A three-pole breaker of about 0.3 kg hangs on a 35 mm rail by a fixed hook above. Below, it needs a sprung catch that snaps in when the breaker is pushed on, and that a screwdriver can draw down from underneath.

Measure u downward from the rail's centre line and v rearward from its front face. The rail's lower lip ends at u 17.5 and fills v 0 to 1.

The catch slides along u in the middle pole. It passes an inner wall at u 17.7 to 19.2, through an opening at v 1.05 to 4.3, and the end wall at u 39.5 to 41, through one at v 2.85 to 4.3. Both openings are 14.3 mm wide. Between the walls there is room from v 0 to 4.3, but at the spring's seat, u 32 to 33.2, only from v 2.9. Allow a stroke of 2.6 mm, with a stop at each end.

A coil spring 2.5 mm thick, centred on v 1.6, stands on the shell at u 32. It pushes the catch upward at u 23, with 2 N at rest and 6 N when drawn.

We make 40,000 a year, for dry rooms at -5 to +40 °C.

The catch slides dry in a plastic shell, which suits acetal, and one moulding can include hook, stops and spring guide.

The hook reaches up to u 15.5, so it holds 2 mm of the rail's lip. The stroke of 2.6 mm frees it with 0.6 mm to spare. Its rear is slanted, so the lip pushes the catch aside when the breaker goes on.

A block behind the inner wall takes the spring. Its upper shoulder meets that wall and stops the catch going up. A small lug further down meets the end wall after 2.6 mm and stops it going down. The block is cored from the rear to walls of 1.2 to 1.3 mm, near the thickness of the tail, so that it doesn't sink. Only toward the hook is there no such wall: the hook stays solid, 3 mm thick, and may sink a little, which only adds to its play.

Two ribs 2.8 mm apart keep the 2.5 mm spring in line. The tail is 14 mm wide and 1.2 mm thick, which leaves it play in the end wall's opening. It stands 6 mm out of the breaker, with a 2 × 4.6 mm eye for the screwdriver.

The part in build123d (millimetres):

```python
"""Rail clip. The sprung catch of the DIN foot, with a trough for its spring and an eye for a screwdriver.

Drawn at rest. X points up from the rail's centre line and Y forward from its front face, so u is -X and v is -Y; Z runs across.
"""

from math import radians, sin, tan
from build123d import *

CUT = Mode.SUBTRACT
DRAFT = 0.6
THROUGH = 100  # length of a cut that runs out at its far end
POLE_END = 41
POLE_RECESS = 17.7
POLE_WALL = 1.5
CLIP_W, CLIP_TRAVEL, CLIP_SEAT, CLIP_TAIL, CLIP_Y = 14, 2.6, -23, -47, (-4.2, -3)
HOOK_X = 15.5
HOOK_Y = (-2.4, -1.2)
SIDES = (-1, 1)


def upright(y):
    """Sketch in X and Z; it extrudes toward -Y."""
    return Plane.XZ.offset(-y)


def outline(points, on=Plane.XY, r=0):
    """A closed outline through (x, y) or (x, y, corner radius)."""
    spots = [Vector(p[0], p[1]) for p in points]
    if sum(a.cross(b).Z for a, b in zip(spots, spots[1:] + spots[:1])) < 0:
        return outline(points[::-1], on, r)
    corners = []
    for k, spot in enumerate(spots):
        radius = points[k][2] if len(points[k]) > 2 else r
        back, ahead = (spots[k - 1] - spot).normalized(), (spots[(k + 1) % len(spots)] - spot).normalized()
        if radius:
            half = radians(back.get_angle(ahead)) / 2
            crown = spot + (back + ahead).normalized() * (radius / sin(half) - radius)
            corners.append((spot + back * radius / tan(half), crown, spot + ahead * radius / tan(half)))
        else:
            corners.append((spot,))
    with BuildSketch(on) as sketch:
        with BuildLine():
            for last, corner in zip(corners[-1:] + corners, corners):
                if (corner[0] - last[-1]).length > 1e-5:
                    Line(last[-1], corner[0])
                if len(corner) > 1:
                    ThreePointArc(*corner)
        make_face()
    return sketch.sketch


def pads(w, h, spots=((0, 0),), on=Plane.XY, r=0):
    with BuildSketch(on) as sketch:
        with Locations(*spots):
            RectangleRounded(w, h, r) if r else Rectangle(w, h)
    return sketch.sketch


def drafted(sketch, height, mode=Mode.ADD, draft=DRAFT):
    """A moulded feature: the sketch is extruded and narrows by the draft as it goes."""
    solids = []
    for face in sketch.faces():
        root = Plane(face.center(), z_dir=face.normal_at() * height)
        prism = Solid.extrude(face, root.z_dir * abs(height))
        solids.append(prism.draft([f for f in prism.faces() if abs(f.normal_at().dot(root.z_dir)) < 0.5], root, draft))
    add(solids, mode=mode)


block_top, lug_l, lug_top, pocket, pocket_deep = -0.3, 1.5, -1.5, (1.4, CLIP_W - 2.4), 2.6
rib, rib_h, rib_x, rib_z, eye, eye_x = (6, 1), 2, CLIP_SEAT - 2.5, 1.9, (2, 4.6), CLIP_TAIL + 2.8
shoulder, lug, (back, face) = -POLE_RECESS - POLE_WALL - 0.04, POLE_WALL - POLE_END + CLIP_TRAVEL + 0.04, CLIP_Y
section = [(CLIP_TAIL, back), (-POLE_RECESS, back), (-HOOK_X, HOOK_Y[0]), (-HOOK_X, HOOK_Y[1]), (shoulder, HOOK_Y[1]), (shoulder, block_top), (CLIP_SEAT, block_top),
           (CLIP_SEAT, face), (lug + lug_l, face), (lug + lug_l, lug_top), (lug, lug_top), (lug, face), (CLIP_TAIL, face)]
with BuildPart() as part:
    extrude(outline(section), CLIP_W / 2, both=True)
    drafted(pads(*pocket, [((CLIP_SEAT + shoulder) / 2, 0)], upright(back)), -pocket_deep, CUT)
    drafted(pads(*rib, [(rib_x, s * rib_z) for s in SIDES], upright(face)), -rib_h)
    extrude(pads(*eye, [(eye_x, 0)], upright(0), 0.4), THROUGH, mode=CUT)

result = part.part
```
